This base holds an indoor mains meter on a 35 x 7.5 mm rail with 1 mm lips, or on a wall. There, the meter must come off without undoing the 3.5 mm screws.

Millimetres from the rail face's centre (x along, y up, z out):

- Case: 54 wide, back at z 2.4. Feet 3 x 7 at (±14.5, -31) and (±16, 32); toes 2 outward, tops at z -0.1. It slides down 7.5 to seat. Side grooves, 3.1 high, floors centred: left (-25.95, 5.1, 12.05), 6.35 long; right (26.25, 2.7, 8.05), 10.2 long, lower end ramped.
- Upper-lip latch: 14 wide, 18 across ears at y 17.9-23.9 and 40.4-44.4, undersides z -3.1; opens 2.8 upward.
- Latch spring: diameter 4, y 20-34, z -1.3, 15 N.

Tugs: lower lip 103 N, latch 109 N, lower feet 65 N. Maximum width 72. -10 to 40 °C. 100,000 yearly.

One 2.4 mm deck crosses the rail and ties together two cored blocks. It is moulded in flame-retardant polycarbonate, whose give the sprung cheeks need.

- **Deck.** Beside the hook windows, 65 N at 13.4 mm gives 6 × 870 / (29.6 × 2.4²) = 31 MPa, about half of yield.
- **Hooks.** Three, each 4 mm wide and 2.5 mm thick at the root, reach 1.7 mm behind the lip: 34 × 1.7 × 6 / (4 × 2.5²) = 14 MPa. Windows above them let the mould form them without slides.
- **Case.** Keyholes take the feet. Two cheeks on 1.7 mm webs drop teeth into the side grooves. The webs stand 0.7 mm off the rail, so they can bend there too. Pulling the left cheek outward, thumb on the rigid lug behind it, frees the case.
- **Wall.** Four 3.7 mm holes have sunk seats, so the screw heads stay under the case.
- **Latch.** Ledges 1.5 mm thick carry its ears; a post backs the spring.

The model, in FreeCAD:

```python
"""Mounting base. One deck across the rail, on two cored blocks: the fixed hooks are below the rail, the latch above it.

The origin is 3 below the rail face's centre and 4.6 behind it, at the base's back; x, y and z point as in the brief.
"""

import math
import FreeCAD as App
import Part
from FreeCAD import Vector

SIDES = (-1, 1)
WIDTH = 54
NOSE_Y = 3
WALL = 2
DRAFT = 1
SNAP_PLAY = 0.2  # at each end of a cheek's row of middle teeth
BASE_H, BASE_W, BASE_Y, BASE_FLOOR = 7, 44, (-42.5, 48.5), 1.5
RAIL_Z, RECESS, REACH = 4.6, 35.3, 1.7  # DIN foot for an IEC 60715 TH35-7.5 rail, with lips 1 thick
SLOT, SLOT_MOUTH = 1.1, 1.4  # behind a hook's root and tip
RAIL_LOW, RAIL_HIGH = NOSE_Y - RECESS / 2, NOSE_Y + RECESS / 2
RAIL_HOOKS, RAIL_HOOK_W = (-16, 0, 16), 4
BAY_X, BAY_W, WALL_SEAT = 15.6, 8.8, (8.8, 7.2)
WALL_SCREWS = [(s * BAY_X, y) for s in SIDES for y in (-36.9, 26.2)]
FEET = [(s * x, y) for s in SIDES for x, y in ((14.5, -28), (16, 35))]  # the pairs differ, so the case goes on one way only
FOOT = (3, 7)
TOE = 2
SHIFT = 7.5
CHEEKS = {-1: dict(x=28.9, y=8.1, top=21.5, thick=3.2, out=6.1, legs=14.3, heel=10, teeth=4, tip=26.05),
          1: dict(x=28.3, y=5.7, top=17.5, thick=2.4, out=4.7, legs=12.4, heel=8.6, teeth=5, tip=26.35)}
CHEEK_L, CHEEK_H, TOOTH_PITCH, TOOTH_W, TOOTH_H, TOOTH_DROP = 24.4, 8, 3.85, 2.1, 2.7, 3.5
WEB_L, WEB_OFFSET = 23, 2.8
GUIDE_X, WEB_Z = 27, RAIL_Z + 0.7  # a web stands off the rail, so that it can bend
LUG_X, LUG_Y, LUG_L, LUG_TOP = -34.8, -3.5, 3.2, 12.4
LATCH_W = 14
EAR = 2
TRAVEL = 2.8
LATCH_Y = RAIL_HIGH + 0.2
HEAD_L = 6
REAR_LEDGE = 4
SPRING_D = 4
SPRING_L = 14
SPRING_Y = 23
SPRING_Z = 3.3
POST_L = 3
CHANNEL_W = LATCH_W + 0.4


def outline(w, h, z, r, r_top):
    """A centred rectangle at height z, with corner radii r at its low y side and r_top at its high one."""
    if not r:
        corners = [Vector(sx * w / 2, sy * h / 2, z) for sx, sy in ((1, 1), (-1, 1), (-1, -1), (1, -1))]
        return Part.makePolygon(corners + [corners[0]])
    arcs = []
    for i, (sx, sy, radius) in enumerate(((1, 1, r_top), (-1, 1, r_top), (-1, -1, r), (1, -1, r))):
        centre = Vector(sx * (w / 2 - radius), sy * (h / 2 - radius), z)
        arcs.append(Part.makeCircle(radius, centre, Vector(0, 0, 1), 90 * i, 90 * i + 90))
    edges = []
    for i, arc in enumerate(arcs):
        following = arcs[(i + 1) % 4]
        edges += [arc, Part.makeLine(arc.Vertexes[-1].Point, following.Vertexes[0].Point)]
    return Part.Wire(edges)


def pad(size, z0, z1, *places, r=0, r_top=None, draft=DRAFT, rim=0, plane=App.Placement()):
    """Drafted oblong bosses, of that size at z0 and narrowing toward z1, where the rim can be rounded."""
    w, h = size
    r_top = r if r_top is None else r_top
    inset = abs(z1 - z0) * math.tan(math.radians(draft))
    start = outline(w, h, z0, r, r_top)
    end = outline(w - 2 * inset, h - 2 * inset, z1, r and r - inset, r_top and r_top - inset)
    boss = Part.makeLoft([start, end], True, True)
    if rim:
        boss = boss.makeFillet(rim, [e for e in boss.Edges if all(abs(v.Z - z1) < 1e-5 for v in e.Vertexes)])
    return [boss.translated(Vector(x, y, 0)).transformed(plane.toMatrix()) for x, y in places]


def prism(points, depth):
    """A polygon, extruded along a vector."""
    return Part.Face(Part.makePolygon(points + [points[0]])).extrude(depth)


def teeth_span(side):
    """Length of a cheek's middle teeth, with their play."""
    return (CHEEKS[side]["teeth"] - 3) * TOOTH_PITCH + TOOTH_W + 2 * SNAP_PLAY


def cheek_plane(side):
    """A cheek's inner face, which leans out by the draft; the origin is at rail level, y points up and z outward."""
    c = CHEEKS[side]
    upright = App.Rotation(Vector(0, side, 0), Vector(0, 0, 1), Vector(side, 0, 0), "ZXY")
    return App.Placement(Vector(side * c["x"], c["y"], RAIL_Z), App.Rotation(Vector(0, 1, 0), side * 0.6) * upright)


def tooth_window(side):
    """Lets the mould reach the teeth from below."""
    c = CHEEKS[side]
    return pad((8, teeth_span(side) + 0.8), RAIL_Z, c["top"] - TOOTH_DROP - TOOTH_H, (side * (c["tip"] + 3.3), c["y"]), draft=3)


def make_cheek(side):
    """A bar on two legs and a sprung web; its middle teeth catch in the case and the end ones guide it."""
    c, plane = CHEEKS[side], cheek_plane(side)
    top, tooth = c["top"] - RAIL_Z, c["top"] - TOOTH_DROP
    teeth = [c["y"] + (i - (c["teeth"] - 1) / 2) * TOOTH_PITCH for i in range(c["teeth"])]
    web = c["x"] + 1 - (BASE_W / 2 - 1)
    cheek = pad((web, WEB_L), WEB_Z, BASE_H, (side * (c["x"] + 1 - web / 2), c["y"] + WEB_OFFSET))[0]
    cheek = cheek.cut(tooth_window(side))
    cheek = cheek.fuse(pad((CHEEK_L, CHEEK_H), 0, c["thick"], (0, top - CHEEK_H / 2), r=0.8, r_top=3, rim=0.5, plane=plane))
    for width, start, end, out, rim in ((2.6, WEB_Z + 0.1, top - 4, 2, 0), (2.8, c["heel"], top - 3.6, c["out"] - 0.5, 0), (3.1, c["top"] - 6, top - 3, c["out"], 0.45)):  # post, leg and cap
        start -= RAIL_Z
        cheek = cheek.fuse(pad((width, end - start), 0, out, *[(s * c["legs"] / 2, (start + end) / 2) for s in SIDES], r=0.6, rim=rim, plane=plane))
    if side < 0:  # finger grips and a nail ridge on the cheek that is pulled aside
        cheek = cheek.fuse(pad((1.6, 3.2), 0, c["thick"] + 1, *[(x, top - 5.7) for x in (-1.7, 1.7, 5.1)], r=0.7, plane=plane))
        cheek = cheek.fuse(pad((1.6, 3), 0, 1, (CHEEK_L / 2 - 0.4, top - 5.6), r=0.4, plane=plane))
    rib = c["x"] + 0.6 - GUIDE_X
    cheek = cheek.fuse(pad((rib, TOOTH_W), WEB_Z, tooth, *[(side * (GUIDE_X + rib / 2), y) for y in (teeth[0], teeth[-1])], draft=0.5))
    barb = [(c["x"] + 1, -TOOTH_H), (c["tip"], -TOOTH_H), (c["tip"], 0.6 - TOOTH_H), (WIDTH / 2 + 0.1, 0), (c["x"] + 1, 0)]
    for y in teeth[1:-1]:
        cheek = cheek.fuse(prism([Vector(side * x, y - TOOTH_W / 2, tooth + z) for x, z in barb], Vector(0, TOOTH_W, 0)))
    return cheek.removeSplitter()


def top_pockets():
    """What the base has from above: windows over the rail hooks and over the latch's ledges, and seats for wall screws."""
    cuts = pad((RAIL_HOOK_W + 0.8, REACH + 0.6), BASE_H, RAIL_Z - SLOT_MOUTH - 0.2, *[(x, RAIL_LOW + REACH / 2 + 0.1) for x in RAIL_HOOKS], draft=3)
    for start, end in ((RAIL_HIGH - 0.5, LATCH_Y + HEAD_L + TRAVEL + 0.25), (BASE_Y[1] - REAR_LEDGE - 0.4, BASE_Y[1] + 0.5)):
        cuts += pad((EAR + 0.7, end - start), BASE_H, BASE_FLOOR, *[(s * (CHANNEL_W + EAR - 0.1) / 2, (start + end) / 2) for s in SIDES], draft=3)
    return cuts + pad(WALL_SEAT, BASE_H, WALL, *WALL_SCREWS, r=2)


def spring_bed():
    return pad((SPRING_D + 0.4, SPRING_L + 4), RAIL_Z, SPRING_Z + SPRING_D / 2 + 0.2, (0, SPRING_Y + SPRING_L / 2 - 2))


length, middle = BASE_Y[1] - BASE_Y[0], sum(BASE_Y) / 2
entry = (LATCH_Y + HEAD_L + TRAVEL + WALL, BASE_Y[1] - REAR_LEDGE)
base = pad((BASE_W, length), RAIL_Z, BASE_H, (0, middle), r=2)[0]
base = base.fuse(pad((BASE_W, length), RAIL_Z, 0, (0, middle), r=2))
base = base.cut(pad((WIDTH, RECESS + 0.16), 0, RAIL_Z, (0, NOSE_Y)))
base = base.cut(pad((2 * (BAY_X - WALL) - BAY_W, RAIL_LOW - BASE_Y[0] - 2 * WALL), 0, RAIL_Z, (0, (RAIL_LOW + BASE_Y[0]) / 2), r=1))
# Keyholes for the case's feet
for x, y in FEET:
    base = base.cut(pad((BAY_W, FOOT[1] + SHIFT + 0.8), 0, RAIL_Z, (math.copysign(BAY_X, x), y + SHIFT / 2), r=0.5))
    base = base.cut(pad((FOOT[0] + 0.3, FOOT[1] + SHIFT + 0.1), RAIL_Z, BASE_H, (x, y + SHIFT / 2), draft=0))
    base = base.cut(pad((FOOT[0] + TOE + 0.5, FOOT[1] + 0.4), RAIL_Z, BASE_H, (x + math.copysign(TOE / 2, x), y + SHIFT), draft=0))
# Latch channel: room for the rear ears to enter, and the spring's bed and post
base = base.cut(pad((CHANNEL_W + 0.06, BASE_Y[1] - NOSE_Y + 2), 0, RAIL_Z, (0, (BASE_Y[1] + NOSE_Y) / 2 + 1), draft=0.5))
base = base.cut(pad((CHANNEL_W + 2 * EAR, entry[1] - entry[0]), 0, RAIL_Z, (0, sum(entry) / 2)))
base = base.cut(spring_bed())
base = base.fuse(pad((SPRING_D, POST_L), RAIL_Z, BASE_FLOOR, (0, SPRING_Y + SPRING_L + POST_L / 2), draft=0.5))
base = base.cut(top_pockets())
screw_r = 3.8 / 2
for x, y in WALL_SCREWS:
    base = base.cut(Part.makeCone(screw_r, screw_r - WALL * math.tan(math.radians(DRAFT)), WALL, Vector(x, y, WALL), Vector(0, 0, -1)))
# Fixed hooks
hook = [(-1, -SLOT), (0, -SLOT), (REACH, -SLOT_MOUTH), (REACH, -2.4), (0, -3.6), (-1, -3.6)]
for x in RAIL_HOOKS:
    base = base.fuse(prism([Vector(x - RAIL_HOOK_W / 2, RAIL_LOW + u, RAIL_Z + v) for u, v in hook], Vector(RAIL_HOOK_W, 0, 0)))
# A rigid lug below the left cheek is the thumb's rest when that is pulled aside
base = base.fuse(pad((-LUG_X - BASE_W / 2 + 1, LUG_L), WEB_Z, BASE_H, ((LUG_X - BASE_W / 2 + 1) / 2, LUG_Y), r=0.6))
base = base.fuse(pad((-LUG_X - GUIDE_X - 0.1, LUG_L - 0.1), BASE_H, LUG_TOP, ((LUG_X - GUIDE_X) / 2, LUG_Y), r=0.6, rim=0.4))
base = base.fuse([make_cheek(s) for s in SIDES])

result = base.removeSplitter()
Part.show(result)
```
